Between samples a 3 mm needle is washed in a well that hangs in a drip tray. Depths are from the well's top face. The tray's floor lies between 3 and 6 mm down, with a 12.6 mm hole and two screw holes for M3 at 10 mm to either side. The needle's tip comes to 50 mm, or 54 mm if a sensor fails, and its lowest 37 mm is dirty. A flat face seal, 8 mm inside and 12 mm outside, presses on the top with up to 20 N. White spirit or isopropanol enters at the rear by a small M3 barb and leaves below by an M6 flat-bottom fitting for 3 mm tube. From 41 mm down, a trough's wall passes 9 mm from the axis. Sixty a year.

The needle needs a deep, narrow, round well that solvent can't attack, so I turn it from 303 stainless and drill it from both ends.

The well is 5 mm wide, which leaves 1 mm round the needle for the solvent, and 56.5 mm deep, 2.5 mm beyond the tip's worst position. A funnel opens it to 7.5 mm, to catch a needle that is slightly off, and stays inside the seal's 8 mm bore.

Solvent enters 10 mm down, just under the tray, so it washes 40 mm of needle against the 37 that are dirty. The barb seats on a small milled flat. At the foot a 2 mm passage leads to the M6 port.

The body is 12.5 mm in diameter: enough wall for both threads, with 2.75 mm left to the trough. A 26 mm flange, 3 mm thick, rests on the tray and is tapped for the two screws from below, so no screw head disturbs the sealing face.

CAD program (CadQuery, mm):

```python
"""Rinse port. A well for the needle, with a funnel at its mouth. Solvent comes in close under the tray, and drains at its foot.

z is the height above the bench: the well's top face lies at z = 200, and a depth d below it at z = 200 - d. The rear is +Y.
"""

import math
import cadquery as cq

LEAD_IN = 0.5
FLAT_DEPTH = 0.5
TRAY_TOP = 197
PORT_TOP = 200
PORT_DEPTH = 10
PORT_LEAD = 1.5
PORT_BOTTOM, PORT_BODY, PORT_FLANGE, PORT_SCREWS, WELL_D, WELL_MOUTH, WELL_DEPTH = 129, 12.5, 26, (-10, 10), 5, 7.5, 56.5
PORT_INLET = 190  # solvent washes 40 of the needle, and a full vial wets 37


def revolved(outline):
    """Turns an outline of (r, z) about z."""
    return cq.Workplane("XZ").polyline(outline).close().revolve(360, (0, 0, 0), (0, 1, 0))


def tube_port(mouth, depth=PORT_DEPTH):
    """An M6 flat-bottom port for 3 mm tube."""
    return (
        cq.Workplane("XY", origin=mouth)
        .circle(6 / 2).extrude(depth - PORT_LEAD)
        .union(cq.Workplane("XY", origin=mouth).circle(5 / 2).extrude(depth))
    )


flat, funnel = PORT_BODY / 2 - FLAT_DEPTH, (WELL_MOUTH - WELL_D) / 2 / math.tan(math.radians(30))
well_bottom = PORT_TOP - WELL_DEPTH

body = (
    cq.Workplane("XY", origin=(0, 0, PORT_BOTTOM))
    .circle(PORT_BODY / 2).extrude(TRAY_TOP - PORT_BOTTOM)
    .faces("<Z").edges().chamfer(LEAD_IN)
)
flange = (
    cq.Workplane("XY", origin=(0, 0, TRAY_TOP))
    .circle(PORT_FLANGE / 2).extrude(PORT_TOP - TRAY_TOP)
    .edges("%CIRCLE").chamfer(LEAD_IN)
)
screws = (
    cq.Workplane("XY", origin=(0, 0, TRAY_TOP))
    .pushPoints([(x, 0) for x in PORT_SCREWS])
    .circle(3 / 2).extrude(PORT_TOP - TRAY_TOP)
)

# The well ends in a 118 degree point
well = revolved([
    (0, PORT_TOP),
    (WELL_MOUTH / 2, PORT_TOP),
    (WELL_D / 2, PORT_TOP - funnel),
    (WELL_D / 2, well_bottom),
    (0, well_bottom - WELL_D / 2 / math.tan(math.radians(59))),
])
drain = cq.Workplane("XY", origin=(0, 0, PORT_BOTTOM)).circle(2 / 2).extrude(well_bottom - PORT_BOTTOM)

inlet_flat = (
    cq.Workplane("XY", origin=(0, flat, PORT_INLET))
    .box(2 * PORT_BODY, PORT_BODY - flat, 8, centered=(True, False, True))
)
inlet = cq.Workplane("XZ", origin=(0, 0, PORT_INLET)).circle(3 / 2).extrude(-flat)

result = (
    body.union(flange)
    .cut(screws)
    .cut(well)
    .cut(tube_port((0, 0, PORT_BOTTOM)))
    .cut(drain)
    .cut(inlet_flat)
    .cut(inlet)
)
```
